Three AAA cells lie side by side in the underside of a toy's remote, and this lid shuts them in. Only a tool may open it, and the screw must stay with it. It has to stand a 50 N pull at its edge and hold the cells, 35 g together, when the remote falls 850 mm. Yearly need: 100,000.

Measure from the remote's flat underside on its centre line; y runs away from the child, z up into the remote. The bay's opening is 50.2 mm wide and runs from y = -9.8 to 26.3. Its far wall has two windows, 6.6 mm wide, at x = ±6, with their floors at z = 2.1. An M2 insert sits above a shoulder whose face is at z = 4.5, at y = -14.2, over a well of 5.6 mm. The shoulder is 0.8 mm thick. The cells' undersides are at z = 0.3. At the far edge the table is only 2.4 mm below the underside.

The fall sets the thickness: the cells hit the lid in its middle and try to bow the hooks out of their windows. I use 2.1 mm of ABS, injection moulded, which just clears the table.

Two hooks, each 6 mm wide on a 1.4 mm leg, reach 1.3 mm over the floors of the windows. In the fall I expect them to draw back about 0.9 mm. That is to be tested, and the plastic may whiten round the screw.

The lid hooks in, swings shut and is held by one M2 x 10 screw, necked to 1.45 mm. Its thread is driven once through a 1.7 mm hole and then backs into a wider bore in the 4.5 mm high boss, so it can't drop out.

A thumb tab 20 mm wide runs 10.8 mm past the screw. With 50 N at its end it sees about 50 × 8.4/15 = 28 MPa beside the boss. The lid overlaps the opening by 1.7 mm at both ends.

The part in FreeCAD (millimetres):

```python
"""Cell cover. Hooks in at the front, swings shut and is held by its captive screw; its thumb tab ends below the remote's power slider, whose face is at SLIDER_Y.
z = 0 lies 15 above the remote's flat underside, which is at KEEL_Z."""

import math

import FreeCAD as App
import Part
from FreeCAD import Vector

DRAFT = 1
BAY_RIM_Z = 17.5
DOOR_Z = 12
DOOR_T = 1.1
CAPTIVE_HOLE_D, CAPTIVE_HOLE_L, CAPTIVE_CLEAR_D = 1.7, 1.3, 2.4  # the thread is driven once through the narrow hole, and then cannot fall back
CAPTIVE_BOSS_D, CAPTIVE_BOSS_H = 4.6, BAY_RIM_Z - DOOR_Z + DOOR_T
SHELL_WALL = 2.1
KEEL = [(0, 0), (-5.5, 0.9), (-10.5, 3.2), (-15, 7.8)]  # z, step in from the seam
KEEL_Z = KEEL[-1][0]
SLIDER_Y = -25.3
CELL_BAY_L = 50
CELL_BAY_Y = (-9.8, 26.3)
CELL_COVER_T, CELL_COVER_L, CELL_COVER_FRONT, CELL_COVER_SCREW = SHELL_WALL, CELL_BAY_L + 3.6, CELL_BAY_Y[1] - 0.5, (0, -14.2)  # as thick as the shells: it holds the cells in a fall
CELL_COVER_Z = KEEL_Z - CELL_COVER_T
HOOK_X, HOOK_Z, HOOK_L, HOOK_LEG_T, TAB_W = (6, -6), KEEL_Z + SHELL_WALL + 0.1, 1.8, 1.4, 6


def rounded_outline(corners, z):
    """A face at height z through corners (u, v, radius)."""
    points = [Vector(u, v, z) for u, v, radius in corners]
    arcs = []
    for i, (u, v, radius) in enumerate(corners):
        p = points[i]
        back = (points[i - 1] - p).normalize()
        ahead = (points[(i + 1) % len(points)] - p).normalize()
        angle = back.getAngle(ahead) / 2
        reach = radius / math.tan(angle)
        middle = p + (back + ahead).normalize() * (radius / math.sin(angle) - radius)
        arcs.append((p + back * reach, middle, p + ahead * reach))
    edges = []
    for i, (start, middle, end) in enumerate(arcs):
        edges.append(Part.LineSegment(arcs[i - 1][2], start).toShape())
        edges.append(Part.Arc(start, middle, end).toShape())
    return Part.Face(Part.Wire(edges))


def drafted_pin(d, z0, z1, at=(0, 0), angle=DRAFT):
    """A round pin of diameter d at z0 that narrows toward z1."""
    height = abs(z1 - z0)
    return Part.makeCone(d / 2, d / 2 - height * math.tan(math.radians(angle)), height,
                         Vector(at[0], at[1], z0), Vector(0, 0, z1 - z0))


def captive_bore(at, face):
    """From a cover's outer face through its boss: the narrow hole round the screw's neck, and the room into which its thread backs."""
    neck = Part.makeCylinder(CAPTIVE_HOLE_D / 2, CAPTIVE_HOLE_L, Vector(at[0], at[1], face))
    return neck.fuse(drafted_pin(CAPTIVE_CLEAR_D + 0.1, face + CAPTIVE_BOSS_H, face + CAPTIVE_HOLE_L, at, 0.6))


half, rear = CELL_COVER_L / 2, CELL_BAY_Y[0] - 1.8
side = [(10, SLIDER_Y + 0.3, 2), (11, rear, 1), (half, rear, 2), (half, CELL_COVER_FRONT, 1)]
outline = rounded_outline(side + [(-x, y, r) for x, y, r in side[::-1]], CELL_COVER_Z)
cover = outline.extrude(Vector(0, 0, CELL_COVER_T))
cover = cover.makeChamfer(0.3, [e for e in cover.Edges if abs(e.CenterOfMass.z - CELL_COVER_Z) < 0.01])
cover = cover.fuse(drafted_pin(CAPTIVE_BOSS_D + 0.1, KEEL_Z, CELL_COVER_Z + CAPTIVE_BOSS_H, CELL_COVER_SCREW))
cover = cover.cut(captive_bore(CELL_COVER_SCREW, CELL_COVER_Z))

hooks = []
for x in HOOK_X:
    corner = Vector(x - TAB_W / 2, CELL_COVER_FRONT - HOOK_LEG_T, KEEL_Z)
    hooks.append(Part.makeBox(TAB_W, HOOK_LEG_T, HOOK_Z - KEEL_Z, corner))
    corner = Vector(x - TAB_W / 2, CELL_COVER_FRONT - HOOK_LEG_T, HOOK_Z)
    hooks.append(Part.makeBox(TAB_W, HOOK_LEG_T + HOOK_L, 1.1, corner))

result = cover.multiFuse(hooks).removeSplitter()
Part.show(result)
```
